- Rear upright of a stand that carries a jacketed glass vessel. It joins base and top fork, and keeps loose hoses and cables tidy at the back.
- Datum: vessel axis and bench, x to the rear.
- Base ring: top at z = 3.04 mm. Fork: underside at z = 497.24 mm. Both are 304 and end at x = 144 mm in a straight edge 91 mm long.
- Glass jacket: 125 mm radius, not to be touched.
- Water outlet: 18 mm neck at z = 378 mm, 25° to the +y side, ending 160 mm from the axis. It must pass beside this part.
- Hoses and cables up to 12 mm thick run up the outside. Hold them near top and bottom; they go in and out by hand, without loose clips.
- The autoclave leaves room to x = 249 mm.
- Standing load: at most the full unit's 386 N, water in the jacket included, shared with two side uprights.
- Steam at 121 °C, detergent, 70% ethanol. Yearly need: 300.

Hose holders without loose clips can come out of the upright itself. Four tabs are laser-cut in a 3.04 mm 304 sheet and bent out; the plate is then brushed and welded to base and fork, and the welded stand is pickled and passivated.

- **Plate:** 90 mm wide, to fit the 91 mm edges. It clears the water outlet by about 10 mm and the jacket by 16 mm.
- **Tabs:** 14 mm wide, with two 45° bends that set them 16 mm out. That leaves 13 mm behind them for a 12 mm hose.
- **Directions:** the tabs stand in pairs, 44 mm apart, and the two of a pair point opposite ways. A hose behind both can't slip off both by moving to one side.
- **Windows:** 58 x 21 mm, which leaves 3.5 mm beside each flat tab. They run nearly 3 mm past the first bend, so that it doesn't tear.
- **Strength:** 32 mm of width remains beside a window. Even the whole weight gives only 386 / (32 × 3.04) = 4.0 MPa.

The part in build123d (millimetres):

```python
"""Rear plate."""

from build123d import *

SHEET, BEND_R = 3.04, 4
STAND_X = 144
FORK_T = 4.76
FORK_TOP = 502
FORK_Z = FORK_TOP - FORK_T
REAR_WIDTH = 90
TABS = [(466, 1), (422, -1), (157, 1), (113, -1)]  # height, and the way that each hose tab points
TAB_WIDTH, TAB_GAP, TAB_OUT = 14, 3.5, 16
TAB_ROOT, TAB_BEND, TAB_TIP, TAB_WINDOW_END = -30, -25, 18, 28


def rear_outline():
    """The rear plate with a window for each hose tab."""
    with BuildSketch() as outline:
        with Locations((0, SHEET)):
            Rectangle(REAR_WIDTH, FORK_Z - SHEET, align=(Align.CENTER, Align.MIN))
        with Locations(*[(way * (TAB_ROOT + TAB_WINDOW_END) / 2, z) for z, way in TABS]):
            RectangleRounded(TAB_WINDOW_END - TAB_ROOT, TAB_WIDTH + 2 * TAB_GAP, 1.5, mode=Mode.SUBTRACT)
    return outline.sketch


x = STAND_X - SHEET / 2
path = [(x, TAB_ROOT), (x, TAB_BEND), (x + TAB_OUT, TAB_BEND + TAB_OUT), (x + TAB_OUT, TAB_TIP)]
with BuildPart() as plate:
    with BuildSketch(Plane.YZ.offset(x)):
        add(rear_outline())
    extrude(amount=SHEET / 2, both=True)
    for z, way in TABS:
        with BuildSketch(Plane.XY.offset(z)):
            with BuildLine():
                FilletPolyline(*[(u, way * v) for u, v in path], radius=BEND_R + SHEET / 2)
            trace(line_width=SHEET)
        extrude(amount=TAB_WIDTH / 2, both=True)

result = plate.part
```
